- Closes the wrist of a rehabilitation glove, so that a wearer can fasten and open it with the other hand.
- It lies between two cloth flaps under the wrist. It is fixed to the outer flap, which is pressed on the inner one and peeled off several times a day.
- The flaps overlap by 40 mm along the arm and 32 mm across it. Their corners are rounded, by up to 18 mm.
- The facing cloth has a loop pile.
- The gap between the flaps is to stay near 1 mm.
- Worst load: a 30 N tug on the glove's air hose, along the arm.
- Worn on sweating skin; 20,000 a year.

The facing cloth already has loops, so only the hook half is needed: a piece of hook tape 1 mm thick, cut on a steel-rule die and sewn to the outer flap.

It measures 34 x 22 mm. That leaves 6 mm in all along the 40 mm overlap and 10 mm across it. Of those 10 mm, 7 lie between the tape and the outer flap's free edge, and move with the tape; only 3 lie between the tape and the inner flap's edge. So the wearer can set the flap tighter, but no more than 3 mm looser before bare hooks reach the skin. If the tape alone took the 30 N tug, its 734 mm² would carry 0.04 N/mm² in shear, while peeling from an edge stays easy.

The corners have a radius of 4 mm. They stay inside the rounded flaps, and no sharp point of hooks lifts against the skin.

The part in build123d (millimetres):

```python
"""Wrist tape."""

import math
from build123d import *

PITCH = 16  # band to band
KNUCKLE, JOINT = 3, 2
SPANS = {
    "thumb": [KNUCKLE, JOINT],
    "index": [KNUCKLE, JOINT, JOINT],
    "middle": [KNUCKLE, JOINT, JOINT],
    "ring": [KNUCKLE, JOINT, JOINT],
    "little": [JOINT, JOINT, JOINT],
}
MIDDLE_ROOT = Pos(78.5, 15.5) * Rot(0, 0, 3)
RING_ROOT = Pos(71, -7.5) * Rot(0, 0, -6)
LITTLE_ROOT = Pos(57, -32) * Rot(0, 0, -13)
INDEX_ACROSS = 14  # from the start of the wrap's first roll
THUMB_DOWN, THUMB_BACK, THUMB_TURN = 9, 2, 13  # on the wrap's thumb facet
CLOTH = 2
TAPE_T = 1
STRIP_W, WAIST_W, TIP_L, SEAM_GAP = 24, 20, 18, 0.3
TONGUE_L = 40  # the black cloth over the knuckle of index and little finger
THUMB_BELLY, BELLY_R = 12, 50
LITTLE_ASIDE = 2.5  # the little finger's cloth lies toward the ring finger
LITTLE_EDGE = STRIP_W / 2 + LITTLE_ASIDE + SEAM_GAP
WRIST_END, HEEL_END, WRIST_DEEP = -24, 36, 41
BLUE_SEAM = Pos(99, 0) * Rot(0, 0, -4)  # runs along Y
WEB_FOOT, WEB_CROTCH = 3, (139, 2)  # the middle line of the web between middle and ring finger
INDEX_LINE, INDEX_ROLL, INDEX_R = Pos(69, 23.5) * Rot(0, 0, 101), 3, 12
THUMB_LINE, THUMB_ROLL, THUMB_R = INDEX_LINE * Pos(23, 23) * Rot(0, 0, 14), 58, 8
SIDE_LINE, SIDE_R, PALM_R, THENAR_R = LITTLE_ROOT * Pos(0, -4) * Rot(0, 0, -90), 7, 12, 8
STRAP_W, STRAP_R, STRAP_END, STRAP_SKEW = 20, 5, (-12, -16), 40
STRAP_SLEEVE_L = 40
WRIST_TAPE, STRAP_TAPE = (34, 22), (20, 14)


def spot(frame, x=0, y=0, z=0):
    return (frame * Pos(x, y, z)).position


def flat_spot(frame, x, y, *radius):
    point = spot(frame, x, y)
    return (point.X, point.Y, *radius)


def contour(corners):
    """A flat outline from corners (x, y) or (x, y, radius)."""
    with BuildSketch() as sketch:
        Polygon(*[corner[:2] for corner in corners], align=None)
        for x, y, radius in (corner for corner in corners if len(corner) > 2):
            fillet(sketch.vertices().sort_by_distance((x, y, 0))[0], radius)
    return sketch.sketch


BACK = Rot(0, 0, 180)


def arc(radius, angle):
    return Pos(0, 0, -radius) * Rot(0, angle, 0) * Pos(0, 0, radius)


def rolled(angle, radius, thick, share=1):
    return arc(radius + thick if angle > 0 else -radius, angle * share)


def allowance(angle, radius, thick):
    return math.radians(abs(angle)) * (radius + thick / 2)


def creases(chain, thick=CLOTH):
    """Start and end of each roll, as (frame in the flat, frame on the hand)."""
    move, out = Location(), []
    for line, angle, radius in chain:
        end = (line * Pos(allowance(angle, radius, thick), 0, 0), move * line * rolled(angle, radius, thick))
        out += [(line, move * line), end]
        move = end[1] * end[0].inverse()
    return out


def crease_spot(crease, x):
    """The point of a crease, in the flat, that comes to lie at x along the hand."""
    flat, worn = crease
    return flat_spot(flat, 0, (x - worn.position.X) / worn.y_axis.direction.X)


def unrolled(crease, x, y, *radius):
    """The point of the flat that comes to lie at x, y on the level face beyond a crease."""
    flat, worn = crease
    return flat_spot(flat * worn.inverse() * Pos(0, 0, worn.position.Z), x, y, *radius)


def part_of(face, line, side):
    found = face & (line * Pos(side * 300, 0, 0) * Face.make_rect(600, 600))
    return Compound(found.faces()) if found and found.faces() else None


def cloth(corners, thick, *chains):
    base, slabs, rolls = contour(corners), [], []
    for chain in chains:
        rest, base, move = part_of(base, chain[0][0], 1), part_of(base, chain[0][0], -1), Location()
        for k, (line, angle, radius) in enumerate(chain):
            if k and (flat := part_of(rest, line, -1)):
                slabs.append((move, flat))
            length, sections = allowance(angle, radius, thick), []
            for share in (n / 8 for n in range(9)):
                x = min(max(share * length, 1e-4), length - 1e-4)
                cut = (line.inverse() * rest & Edge.make_line((x, -300), (x, 300))).vertices()
                y0, y1 = min(v.Y for v in cut), max(v.Y for v in cut)
                sections.append(rolled(angle, radius, thick, share) * Wire.make_polygon([(0, y0, 0), (0, y1, 0), (0, y1, -thick), (0, y0, -thick)]))
            rolls.append(move * line * Solid.make_loft(sections))
            rest = part_of(rest, line * Pos(length, 0, 0), 1)
            move = move * line * rolled(angle, radius, thick) * Pos(-length, 0, 0) * line.inverse()
        if rest:
            slabs.append((move, rest))
    if base:
        slabs.append((Location(), base))
    solids = rolls + [move * Solid.extrude(face, (0, 0, -thick)) for move, flat in slabs for face in flat.faces()]
    with BuildPart() as part:
        add(solids[0].fuse(*solids[1:], tol=1e-3) if len(solids) > 1 else solids[0])
    return part.part


RADIAL = [(INDEX_LINE, INDEX_ROLL, INDEX_R), (THUMB_LINE, THUMB_ROLL, THUMB_R)]
INDEX_FACET, THUMB_FACET = creases(RADIAL)[1], creases(RADIAL)[3]
FALL = Vector(-THUMB_FACET[1].x_axis.direction.Z, -THUMB_FACET[1].y_axis.direction.Z)
SLOPE = math.degrees(math.asin(FALL.length))
FACET_W = (WRIST_DEEP - (THENAR_R + CLOTH) * (1 + math.cos(math.radians(SLOPE))) + THUMB_FACET[1].position.Z) / FALL.length
RADIAL.append((THUMB_FACET[0] * Rot(0, 0, math.degrees(math.atan2(FALL.Y, FALL.X))) * Pos(FACET_W, 0, 0), 180 - SLOPE, THENAR_R))
FLAP_DEEP = WRIST_DEEP + TAPE_T + CLOTH
ULNAR = [(SIDE_LINE, 90, SIDE_R), (SIDE_LINE * Pos(allowance(90, SIDE_R, CLOTH) + FLAP_DEEP - SIDE_R - PALM_R - 2 * CLOTH, 0, 0), 90, PALM_R)]
INDEX_SEAT = Pos(INDEX_ACROSS - allowance(INDEX_ROLL, INDEX_R, CLOTH), 0, 0) * Rot(0, 0, -90)
THUMB_SEAT = Pos(THUMB_DOWN, THUMB_BACK, 0) * Rot(0, 0, THUMB_TURN - 90)
ROOTS = {"thumb": THUMB_FACET[1] * THUMB_SEAT, "index": INDEX_FACET[1] * INDEX_SEAT, "middle": MIDDLE_ROOT, "ring": RING_ROOT, "little": LITTLE_ROOT}


def little_edge(s, *radius):
    return flat_spot(LITTLE_ROOT, s, LITTLE_EDGE, *radius)


def on_seam(root, y):
    """Where a line along a frame's X crosses the seam between black and blue cloth."""
    line = BLUE_SEAM.inverse() * root * Pos(0, y)
    return flat_spot(root, -line.position.X / line.x_axis.direction.X, y)


def wrap_pattern():
    radial, ulnar = creases(RADIAL), creases(ULNAR)
    thumb, roll_end = THUMB_FACET[0] * THUMB_SEAT, allowance(INDEX_ROLL, INDEX_R, CLOTH)
    seam_y = (INDEX_LINE.inverse() * Pos(*on_seam(INDEX_LINE * Rot(0, 0, -90), 0))).position.Y
    thumb_y = (THUMB_FACET[0].inverse() * thumb * Pos(0, -THUMB_DOWN / math.cos(math.radians(THUMB_TURN)))).position.Y
    thenar = (RADIAL[2][0].inverse() * thumb).position
    thenar_y = thenar.Y - thenar.X * (RADIAL[2][0].inverse() * thumb).y_axis.direction.Y / (RADIAL[2][0].inverse() * thumb).y_axis.direction.X
    corners = [
        *[crease_spot(crease, WRIST_END) for crease in radial],
        unrolled(radial[-1], WRIST_END, -10, 8), unrolled(radial[-1], HEEL_END - 12, -10, 12),
        crease_spot(radial[5], HEEL_END), flat_spot(RADIAL[2][0], 0, thenar_y), flat_spot(THUMB_FACET[0], 0, thumb_y), flat_spot(THUMB_LINE, -0.5, thumb_y - 2),
        flat_spot(INDEX_LINE, 24, 0), flat_spot(INDEX_LINE, roll_end + SEAM_GAP, 0), flat_spot(INDEX_LINE, roll_end + SEAM_GAP, seam_y), flat_spot(INDEX_LINE, 0, seam_y),
        on_seam(LITTLE_ROOT, LITTLE_EDGE), little_edge(30), little_edge(15), little_edge(0),
        flat_spot(SIDE_LINE, -0.5, 0), flat_spot(SIDE_LINE, 0, -0.5),
        crease_spot(ulnar[1], HEEL_END + 8), crease_spot(ulnar[2], HEEL_END + 2), crease_spot(ulnar[3], HEEL_END - 4),
        unrolled(ulnar[-1], 16, 22, 18), unrolled(ulnar[-1], WRIST_END, 22, 16),
        *[crease_spot(crease, WRIST_END) for crease in ulnar[::-1]],
    ]
    return corners, CLOTH, RADIAL, ULNAR


def strap_pattern():
    """Sewn under the wrap beside the index, round the web of the thumb and across the palm."""
    first = (Pos(10, 0, 0), 90 - INDEX_ROLL, STRAP_R)
    top = (STRAP_SEAT * creases([first])[1][1]).position.Z
    wall = FLAP_DEEP + TAPE_T + CLOTH + top - STRAP_R - CLOTH
    chain = [first, (first[0] * Pos(allowance(*first[1:], CLOTH) + wall, 0, 0), 90, STRAP_R)]
    flat, worn = creases(chain)[-1]
    end = Pos(*STRAP_END) * Rot(0, 0, STRAP_SKEW)
    tips = [unrolled((flat, STRAP_SEAT * worn), *flat_spot(end, 0, y), 8) for y in (STRAP_W / 2, -STRAP_W / 2)]
    return [(1, 0), flat_spot(flat, 14, 0, 12), tips[1], tips[0], flat_spot(flat, 4, STRAP_W, 3), (1, STRAP_W)], CLOTH, chain


STRAP_SEAT = INDEX_FACET[1] * Pos(0, 2, -CLOTH)


def sleeve_pattern():
    """Pads the strap across the palm: folded round it, with the seam down the middle of the outside."""
    half = STRAP_W / 2
    edge = 2 * half + allowance(180, CLOTH / 2, TAPE_T) - SEAM_GAP / 2
    corners = [(x * edge, y * STRAP_SLEEVE_L / 2) for x, y in ((-1, -1), (1, -1), (1, 1), (-1, 1))]
    return corners, TAPE_T, *[[(turn * Pos(half, 0, 0), 180, CLOTH / 2)] for turn in (Location(), BACK)]


FLATS = {digit: ROOTS[digit] if digit in ("middle", "ring") else Location() for digit in SPANS}
ASIDE = {digit: LITTLE_ASIDE * (digit == "little") for digit in SPANS}


def fingertip(digit):
    """A blank's corners from one side of the pocket's mouth round the tip to the other."""
    end, half = sum(SPANS[digit]) * PITCH, STRIP_W / 2
    mouth, tip = (end - JOINT * PITCH,), (end + TIP_L, half - 0.1)
    return [flat_spot(FLATS[digit], x, ASIDE[digit] + side * half, *radius) for side, (x, *radius) in ((-1, mouth), (-1, tip), (1, tip), (1, mouth))]


def thumb_panel_pattern():
    half = STRIP_W / 2
    return [(0, -half), (KNUCKLE * PITCH / 2, -half - THUMB_BELLY, BELLY_R), *fingertip("thumb")[:3], (0, half)], CLOTH


def index_tongue_pattern():
    right, waist = INDEX_SEAT.position.X - 2 * SEAM_GAP, WAIST_W / 2
    return [(0, -right), (TONGUE_L - PITCH / 2, -right), (TONGUE_L, -waist), (TONGUE_L, waist), (0, STRIP_W / 2)], CLOTH


def finger_strip_pattern():
    return [(TONGUE_L, -WAIST_W / 2), *fingertip("index"), (TONGUE_L, WAIST_W / 2)], CLOTH


def little_tongue_pattern():
    return [(x, LITTLE_ASIDE + side * STRIP_W / 2) for x, side in ((0, -1), (TONGUE_L, -1), (TONGUE_L, 1), (0, 1))], CLOTH


def little_strip_pattern():
    right, left = little_tongue_pattern()[0][1:3]
    return [right, *fingertip("little")[1:3], left], CLOTH


def half_web(side):
    """From the blue seam up the slit to the round of the crotch."""
    (x, y), gap = WEB_CROTCH, side * SEAM_GAP / 2
    return [on_seam(Location(), WEB_FOOT + gap), (x, y + gap), (x, y + side * 2.5, 2.5)]


def middle_panel_pattern():
    half = STRIP_W / 2
    corners = [
        *half_web(1), *fingertip("middle"),
        flat_spot(MIDDLE_ROOT, KNUCKLE * PITCH, WAIST_W / 2), flat_spot(MIDDLE_ROOT, 30, half + 4, 20), on_seam(MIDDLE_ROOT, half + 3),
    ]
    return corners, CLOTH


def ring_panel_pattern():
    waist = WAIST_W / 2
    corners = [
        on_seam(LITTLE_ROOT, LITTLE_EDGE), little_edge(58), flat_spot(RING_ROOT, 44.5, -waist - 1.7, 1), flat_spot(RING_ROOT, KNUCKLE * PITCH, -waist),
        *fingertip("ring"), *half_web(-1)[::-1],
    ]
    return corners, CLOTH


def tape_pattern(size):
    return [(x * size[0] / 2, y * size[1] / 2, 4) for x, y in ((-1, -1), (1, -1), (1, 1), (-1, 1))], TAPE_T


PATTERNS = {
    "hand_wrap": wrap_pattern,
    "palm_strap": strap_pattern,
    "middle_panel": middle_panel_pattern,
    "ring_panel": ring_panel_pattern,
    "thumb_panel": thumb_panel_pattern,
    "index_tongue": index_tongue_pattern,
    "finger_strip": finger_strip_pattern,
    "little_tongue": little_tongue_pattern,
    "little_strip": little_strip_pattern,
    "strap_sleeve": sleeve_pattern,
    "wrist_tape": lambda: tape_pattern(WRIST_TAPE),
    "strap_tape": lambda: tape_pattern(STRAP_TAPE),
}

result = cloth(*PATTERNS['wrist_tape']())
```
